Two angular contact bearings sit on a tool spindle with a spacer between their inner rings. Something has to clamp that stack against the spindle's shoulder, so that the pair keeps its preload.

- Datum: upper face of the upper bearing, on the spindle axis.
- Spindle: M25 × 0.75 thread from the datum upward.
- Inner ring: 25 mm bore; only the part inside 28.4 mm may be touched. The outer ring stands still, level with it, 37 mm outside.
- Gear cup: turns with the spindle, starts 4.5 mm above the datum.
- Housing bore: 37 mm up to 1 mm above the datum, 38 mm from there on.
- The tool pulls with up to 100 N, and turns both ways, so the clamping must not work loose.
- Grease all round.
- It rides on the moving platform, so mass counts.
- It is tightened from above, before the gear goes in; 150 a year.

With 4.5 mm of height there is no room for a nut and a lock washer, so this is a plain ring nut, 3.5 mm thick, secured by locking compound. That leaves 1 mm under the gear cup and still gives more than four turns of the 0.75 mm thread.

The underside carries a raised land, 28.4 mm across and 0.5 mm high. It presses on the inner ring alone; the rest of the nut, 36 mm outside, stays 0.5 mm clear of the outer ring. Thread and land are turned in one chucking, so that the land meets the ring squarely and does not tilt it.

A hexagon would need a socket in a 38 mm bore. Two 2 mm holes on a 31.5 mm circle take a pin spanner from above instead.

I choose 7075: it is light, and strong enough for a fine thread.

The part in CadQuery (millimetres):

```python
"""Bearing retainer."""

import cadquery as cq

LEAD_IN = 0.5
BEARING = (25, 37, 7)
SHOULDER_D = (28.4, 34)
RETAINER_D = 36
RETAINER_T = 3.5
RETAINER_HOLES = (2, 31.5)

bore, land, r = BEARING[0] / 2, SHOULDER_D[0] / 2, RETAINER_D / 2
retainer = (  # clamps both inner rings and the spacer against the spindle's shoulder
    cq.Workplane("XZ")
    .polyline([(bore, 0), (land, 0), (land, LEAD_IN), (r, LEAD_IN), (r, RETAINER_T), (bore, RETAINER_T)])
    .close()
    .revolve(360, (0, 0, 0), (0, 1, 0))
    .faces(">Z")
    .workplane(origin=(0, 0, 0))
    .polarArray(RETAINER_HOLES[1] / 2, 0, 360, 2)
    .hole(RETAINER_HOLES[0])
)

result = retainer
```
